Design the rear housing of a drone's tilting camera, by which it also hangs. It tilts from level to 90° down. Distances are from the tilt axis and the camera's centre plane.

- Cheeks with 4.2 mm bores, from 12.6 to 14.8 mm each side. They are split level with the axis, so the camera is laid in between the halves.
- End caps outside them: bore 3.16 mm, 1.55 deep.
- Drive, right side as seen from the front: toothed sector from 11.1 to 12.4 mm, bore 3.9, with a 1.45 mm keying hole 4.2 mm below the axis; up to 33 mN·m.
- Sensor board: 18.6 x 9.6 mm, from 0.7 ahead to 0.1 behind the axis, with holes for 1.4 mm screws 7.6 mm each side.
- Front bezel: meets this part 5.5 mm ahead, with a 19.6 x 11.4 mm locating lip. The screws reach it from behind.
- A thin lead leaves rearward, 2.5 mm above the axis.
- The bracket begins 7.7 mm behind the axis.

Moulding the trunnions with the housing keeps the lens square to its axis and saves a shaft. ABS does for both, as the camera is light and turns slowly. The mould parts through the trunnions.

They are 4.0 mm across, 0.1 mm clear of the cheeks all round and a press fit in the sector. A 1.5 mm peg takes the drive: 33 / 4.2 = 8 N. On the left a 5.6 mm collar fills the sector's place, so the camera can't drift sideways. The ends step down to 3 mm for the caps.

The box is 21.8 x 13.6 mm with 1.1 mm walls. Its back is rounded to stay about 6.8 mm from the axis, which leaves 0.9 mm to the bracket at every tilt.

Two deep wells sink the screw heads, and their inner ends press on the sensor board. A 6 x 1.6 mm slot lets the lead out.

The model, in build123d:

```python
"""Camera shell."""

import math
from collections import namedtuple
from build123d import *

WALL = 1.1
THIN = 1.0
DRAFT = 1.0
PLAY = 0.1
Screw = namedtuple("Screw", "d pilot clear well boss")
SMALL_SCREW = Screw(1.4, 1.1, 1.6, 3.1, 3.2)
CAMERA_WIDE = 21.8
CAMERA_HIGH = 13.6
CAMERA_BACK = 5.8
BEZEL_FROM = -5.5
CHEEK_OUT = 14.8
AXLE_D, AXLE_END_D, KEY_D, KEY_Z, CAMERA_SCREW_X, LEAD_Z = 4, 3, 1.5, -4.2, 7.6, 2.5
GEAR_X = 11.1
GEAR_WIDE = 1.3


def pair(*spots):
    """Each spot, and its mirror image on the left."""
    return [(side * x, y) for x, y in spots for side in (1, -1)]


def discs(d, *spots):
    with BuildSketch() as sketch:
        with Locations(*spots or [(0, 0)]):
            Circle(d / 2)
    return sketch.sketch


def oblongs(wide, long, *spots, r=0.0, turn=0.0):
    with BuildSketch() as sketch:
        with Locations(*spots or [(0, 0)]):
            RectangleRounded(wide, long, r, rotation=turn) if r else Rectangle(wide, long, rotation=turn)
    return sketch.sketch


def prism(sketch, start, end, draft=DRAFT, along="z", twin=False):
    """The sketch at start, extruded to end and narrowing by its draft. Along x the sketch is (y, z), along y it is (x, z). twin: on the left too."""
    plane, way = {"x": (Plane.YZ, 1), "y": (Plane.XZ, -1), "z": (Plane.XY, 1)}[along]
    solids, high = [], abs(end - start)
    for face in sketch.faces():
        solid = extrude(face, high, dir=(0, 0, 1), clean=False, mode=Mode.PRIVATE).solid()
        if draft:
            solid = solid.draft([f for f in solid.faces() if abs(f.normal_at().Z) < 0.5], Plane.XY, draft)
        if any(e.geom_type not in (GeomType.LINE, GeomType.CIRCLE) for e in solid.edges()) and draft:
            far = face.outer_wire().offset_2d(-high * math.tan(math.radians(draft)), Kind.INTERSECTION)
            solid = loft([face, Pos(0, 0, high) * Face(far)], ruled=True, clean=False, mode=Mode.PRIVATE).solid()
        solid = solid if way * (end - start) > 0 else solid.mirror(Plane.XY)
        solids.append(plane.offset(way * start) * solid)
    return solids + [s.mirror(Plane.YZ) for s in solids if twin]


def pad(*sizes, **options):
    add(prism(*sizes, **options))


def pocket(*sizes, **options):
    add(prism(*sizes, **options), mode=Mode.SUBTRACT)


def screw_seat(screw, spots, face, seat, top, along="z"):
    """A cup from an outer face up to top, with a well for the screw's head down to seat and a hole through its floor."""
    past, deep = math.copysign(1, top - face), abs(seat - face) > 3
    pad(discs(screw.well + 2 * THIN, *spots), face + past / 2, top, DRAFT * deep, along=along)
    pocket(discs(screw.well + 0.04 * abs(seat - face) * deep, *spots), face - past / 10, seat, DRAFT * deep, along=along)
    pocket(discs(screw.clear, *spots), seat - past, top + past, 0, along=along)


def camera_form(inset=0.0):
    """The outer form of the camera's back shell, or with an inset the room in it."""
    wide, high = CAMERA_WIDE - 2 * inset, CAMERA_HIGH - 2 * inset
    with BuildPart() as part:
        loft([Plane.XZ.offset(-y * (1 - inset / CAMERA_BACK)) * oblongs(wide - y / 12, high * share, r=2 - inset) for y, share in ((0, 1), (2, 0.95), (4, 0.79), (CAMERA_BACK, 0.5))])
        pad(oblongs(wide, high, r=2 - inset), 0, BEZEL_FROM - inset, -0.6 if inset else 0.6, "y")
    return part.part


screws = pair((CAMERA_SCREW_X, 0))
with BuildPart() as part:
    add(camera_form())
    pad(discs(AXLE_D), -CHEEK_OUT - PLAY, CHEEK_OUT + PLAY, 0, "x")
    pad(discs(AXLE_END_D), -CHEEK_OUT - 1.6, CHEEK_OUT + 1.6, 0, "x")
    # A collar on the left takes the place that the sector has on the right, where a peg keys it
    pad(discs(AXLE_D + 1.6), -CAMERA_WIDE / 2 + 0.5, -GEAR_X - GEAR_WIDE - PLAY, 0, "x")
    pad(discs(KEY_D, (0, KEY_Z)), CAMERA_WIDE / 2 - 0.5, GEAR_X + GEAR_WIDE, 0, "x")
    add(camera_form(WALL), mode=Mode.SUBTRACT)
    screw_seat(SMALL_SCREW, screws, CAMERA_BACK, 1.1, 0.1, "y")
    pocket(oblongs(6, 1.6, (0, LEAD_Z), r=0.7), 2, CAMERA_BACK + 1, 0, "y")

result = part.part
```
